Two rails run up the reclining back of a treatment chair, one at each side, and bear its cushion. Distances are from the hinge axis. A 6 mm hinge ear is welded to each rail's outer face and reaches 135 mm. Two 40 mm wide cross tubes butt against the inner face, centred at 375 and 535 mm; the first takes the actuator's push. M6 cushion screws pass through at 100 and 592 mm, 10 mm outboard of the rail's centreline, and clamp a plastic shell against the underside.

With a heavy client lying flat and another person leaning on an armrest, each rail is bent by 300 Nm at most, at the first cross tube. The cushion covers 46 to 636 mm, and the rail should stay within that. Quantity: 2,000 a year.

Bending governs. A 40 x 20 x 2 mm box tube of structural steel, laid flat, has a section modulus of about 1.34 cm³ with its rounded corners, so 300 Nm stresses it to some 223 MPa of a yield of 355. Laid flat it keeps the back thin and gives the cushion a 40 mm wide seat.

The rail runs from 67 to 610 mm. That gives the hinge ear 68 mm of overlap for its welds and carries the rail 18 mm past the upper screw.

A screw tightened through an empty tube would crush it. Each screw hole is therefore 10 mm, right through, for a short steel liner that takes the clamping. Both holes are near the ends, away from the peak bending at 375 mm.

The holes are off the centreline, yet one part serves both sides: turned over, it becomes the opposite rail. It is sawn square, drilled in a jig and coated with the frame.

The model, in FreeCAD:

```python
"""Back rail."""

import FreeCAD as App
import Part
from FreeCAD import Vector

RAIL_TUBE = (40, 20, 2)
LINER_D = 10
RAIL_Y = 216  # from the chair's middle to the rail's centreline
BACK_RAIL_SPAN = (67, 610)
BACK_SCREWS = [(x, s * 226) for s in (-1, 1) for x in (100, 592)]
span = BACK_RAIL_SPAN
down = [(x, y - RAIL_Y) for x, y in BACK_SCREWS if y > 0]

wide, high, wall = RAIL_TUBE
length = span[1] - span[0]


def rounded_bar(width, height, radius):
    corner = Vector(span[0], -width / 2, -high / 2 - height / 2)
    bar = Part.makeBox(length, width, height, corner)
    long_edges = [e for e in bar.Edges if e.BoundBox.XLength > length / 2]
    return bar.makeFillet(radius, long_edges)


bore = rounded_bar(wide - 2 * wall, high - 2 * wall, wall)
rail = rounded_bar(wide, high, 2 * wall).cut(bore)

holes = [
    Part.makeCylinder(LINER_D / 2, 25, Vector(x, y, 0), Vector(0, 0, -1))
    for x, y in down
]

result = rail.cut(holes)
Part.show(result)
```
